The slewing ring of a 70 t crawler drilling rig stands on a round wall above the undercarriage; two identical pieces make up this wall, so 80 are needed a year. Measured from the slew axis, the wall rests on the flat tops of two box beams that lie across the rig, one from 390 to 790 mm in front and the other from 630 to 1030 mm behind, both with 44 mm corner radii that leave flats from 434 to 746 mm and from 674 to 986 mm, and crosses two 20 mm webs that join them flush, 700 mm to either side; 238 mm above them it meets the underside of a seat plate that covers radii from 700 to 825 mm and has open M24 threads on a 750 mm radius. It carries about 530 kN and an overturning moment estimated at 1.1 MN m, outdoors in mud, and the maker's cutting bed takes plate up to 3 m long.

The wall has to sit near the bolt circle without covering the threads. An outer radius of 810 mm and a 20 mm wall put its inner face at 790 mm, 28 mm outside the bolts, and leave 15 mm of seat plate outside for a fillet weld.

Each piece is a half round of S355, plasma-cut as a plain strip, rolled, welded in and painted. The strip is π x 800 = 2513 mm long, which fits the bed; a full ring would not.

The weight gives 530 kN / 0.1 m² = 5 MPa, and the moment 1.1 MN m / (π x 0.8² x 0.02) = 27 MPa. These are averages. Only about 38% of the round stands on the beams' flat tops. The rest bridges between them and the two webs or, for some 580 mm across the front, runs out past the front beam's flat top, so the stress is higher where it lands. The low average leaves room for that.

Halves that meet at the front and the rear leave the front joint hanging 790 to 810 mm out, past the beam's edge, with nothing under it. So the piece is drawn turned 27° about the slew axis, and the second one stands half a turn from the first. Both joints then lie 704 to 722 mm from the axis, measured along the rig, on the beams' flat tops. For marking out, one joint is 363 mm to one side of the rig's middle and the other as far to the other side.

The part in CadQuery (millimetres):

```python
"""Pedestal."""

import cadquery as cq

WEB = 20
LUG = 40
BEAM_Z = 605
BEAM = 350
TUNNEL_WALL = 22
TUNNEL_TOP = BEAM_Z + BEAM / 2 + TUNNEL_WALL
RING_Z = 1080
PEDESTAL_R = 810
JOINT_TURN = 27  # degrees about the slew axis, to put both joints on the beams' flat tops

inner = PEDESTAL_R - WEB
height = RING_Z - LUG - TUNNEL_TOP

result = (
    cq.Workplane("XY")
    .moveTo(PEDESTAL_R, 0)
    .threePointArc((0, PEDESTAL_R), (-PEDESTAL_R, 0))
    .lineTo(-inner, 0)
    .threePointArc((0, inner), (inner, 0))
    .close()
    .extrude(height)
    .rotate((0, 0, 0), (0, 0, 1), JOINT_TURN)
)
```
